Design the floor, front and rear walls of the tank in a laboratory water bath. Two flat side plates, separate parts, complete it.

Datum: middle of the tank floor's inside face; x to the right, y rearwards, z up, in mm.
- Side plates: inner faces x = ±112, lower corners rounded to 3.
- Deck above: underside z = 199, opening 224 × 328, to be flush with the tank's inside.
- Heater: two M14 bushings through the floor at (85, 108) and (85, 144). Their 26 mm flanges seal on the inside face with O-rings.
- Hose fittings, 10 mm diameter, through the floor at (−70, 126) and (40, −94).
- Heater guard: stands on studs at (±60, 74).

The tank holds water at up to 80 °C, at worst brim-full, 200 mm deep. It is wiped with 70% ethanol and must not leak or rust. Yearly need: 300.

Hot water and wiping call for stainless steel 304, and 300 a year for sheet work. The part is a U of 1 mm sheet, laser-cut and folded twice. Four walls folded from one sheet would close round the brake's tool; a U stays open at both sides, and the side plates are welded in afterwards.

Inside it is 328 mm long and 224 mm wide, to match the deck's opening. The walls end at z = 199, against the deck's underside.

Brim-full, the floor bears 0.00196 MPa. Taken as a plate held at its edges, it sees 6 × 0.0757 × 0.00196 × 224² / 1² = 45 MPa, well below the steel's yield of about 200 MPa.

The bends are 2 mm inside and 3 mm outside, which matches the side plates' corners. The rear heater flange ends 5 mm before the bend begins, so its seal lies on flat metal. The heater holes are 14.4 mm. Those for the hose fittings are 10.1 mm, a close fit for welding.

The model, in OpenSCAD:

```openscad
// Tank. The origin lies 214 in front of the middle of the floor's inside face, so each y here is the brief's plus 214.

$fn = 96;

T = 1;
PLATE = 3;
TANK_W = 224;
TANK_L = 328;
TANK_H = 200;
TANK_R = 2;
TANK_Y = 214;
SUCTION = [-70, 340];
JET = [40, 120];
STUB_D = 10;
HEATER_X = 85;
HEATER_YS = [322, 358];
eps = 0.01;

// Section of the trough up to the given height, with bottom corners of radius r.
module trough(r, top) {
    x = TANK_L / 2 - TANK_R;
    hull() {
        for (side = [-1, 1])
            translate([side * x, TANK_R]) circle(r);
        translate([-x - r, TANK_R]) square([2 * (x + r), top - TANK_R]);
    }
}

// Cylinders to take away as round holes; they reach that depth above and below z = 0.
module bore(points, d, depth = PLATE) {
    for (point = points)
        translate(point) cylinder(d = d, h = 2 * depth, center = true);
}

difference() {
    translate([0, TANK_Y, 0])
        rotate([90, 0, 90])
            linear_extrude(TANK_W, center = true)
                difference() {
                    trough(TANK_R + T, TANK_H - T);
                    trough(TANK_R, TANK_H - T + eps);
                }
    bore([SUCTION, JET], STUB_D + 0.1);
    bore([for (y = HEATER_YS) [HEATER_X, y]], 14.4);
}
```
